A cable chain follows the printer's cross beam from front to rear at up to 200 mm/s, and its lower run needs something to lie in. The chain is 42 mm wide and 36 mm high. Measure from the mouth of its fixed end, which has two 4.5 mm holes 28 mm apart, 7 mm behind the mouth. The lower run reaches 510 mm forward. Two posts, 50 mm wide, give support from below, centred 360 mm in front and 270 mm behind, and are welded on. The cables arrive as a 23 mm bundle from a mast 545 mm behind, and must be tied down on the way. Allow 30 N for chain and cables. The beam's drive passes 7 mm below the chain's underside, and the posts' arms take 3 mm of that. The chamber is warm and dry. Yearly need: 120.

Chain and cables need a straight bed about a metre long, with almost no room under it. I use 2 mm DC01, laser cut, folded into a channel, welded to the posts and then powder coated black. Sheet and post arm together take 5 of the 7 mm, so the drive passes with 2 mm to spare.

The channel is 50 mm wide outside and 46 mm inside, which gives the chain 2 mm at each side. Its sides rise 16 mm above the floor and keep the chain in line. They also make it stiff: 30 N in the middle of the 630 mm between the posts bends it 0.2 mm, where a flat strip would sag 22 mm (FL³/48EI, with I = 4600 and 33 mm⁴).

It runs 520 mm forward, 10 mm more than the chain needs, and 490 mm back to carry the cables. Two M4 threads hold the chain's end without nuts underneath. Four pairs of slots take cable ties.

The model, in OpenSCAD:

```openscad
// Y trough.

$fn = 96;

CHAIN_HOLES = [[-7, -14], [-7, 14]];
CHAIN_TIE = 22;
TIE_BRIDGE = 12;
TIE_SLOT = [8, 5];
TROUGH_T = 2;
TROUGH_W = 50;
TROUGH_H = 18;
Y_TROUGH_YS = [-520, 490];
Y_TROUGH_TIES = [160, 310, 460];

half = TROUGH_W / 2;
low = -TROUGH_T;
eps = 0.01;

// A rectangle with its two lower corners rounded.
module round_bottomed(half, low, high, r) {
    hull() {
        for (x = [r - half, half - r])
            translate([x, low + r]) circle(r);
        translate([-half, low + r]) square([2 * half, high - low - r]);
    }
}

// The section of the folded sheet.
module folded(t) {
    difference() {
        round_bottomed(half, low, low + TROUGH_H, 2 * t);
        round_bottomed(half - t, low + t, low + TROUGH_H + eps, t);
    }
}

// A pair of slots in the floor. A cable along y is tied to the bridge between them.
module tie_slots(t) {
    for (x = [-1, 1] * (TIE_BRIDGE + TIE_SLOT[1]) / 2)
        translate([x - TIE_SLOT[1] / 2, -TIE_SLOT[0] / 2, -t - eps])
            cube([TIE_SLOT[1], TIE_SLOT[0], t + 2 * eps]);
}

// Takes a chain's end: the origin lies under its mouth, and the chain runs towards -y.
module chain_seat(t) {
    for (q = CHAIN_HOLES)
        translate([q[1], -q[0], -t - eps])
            cylinder(d = 4, h = t + 2 * eps);
    translate([0, CHAIN_TIE, 0]) tie_slots(t);
}

difference() {
    translate([0, Y_TROUGH_YS[1], 0])
        rotate([90, 0, 0])
            linear_extrude(Y_TROUGH_YS[1] - Y_TROUGH_YS[0])
                folded(TROUGH_T);
    chain_seat(TROUGH_T);
    for (y = Y_TROUGH_TIES)
        translate([0, y, 0]) tie_slots(TROUGH_T);
}
```
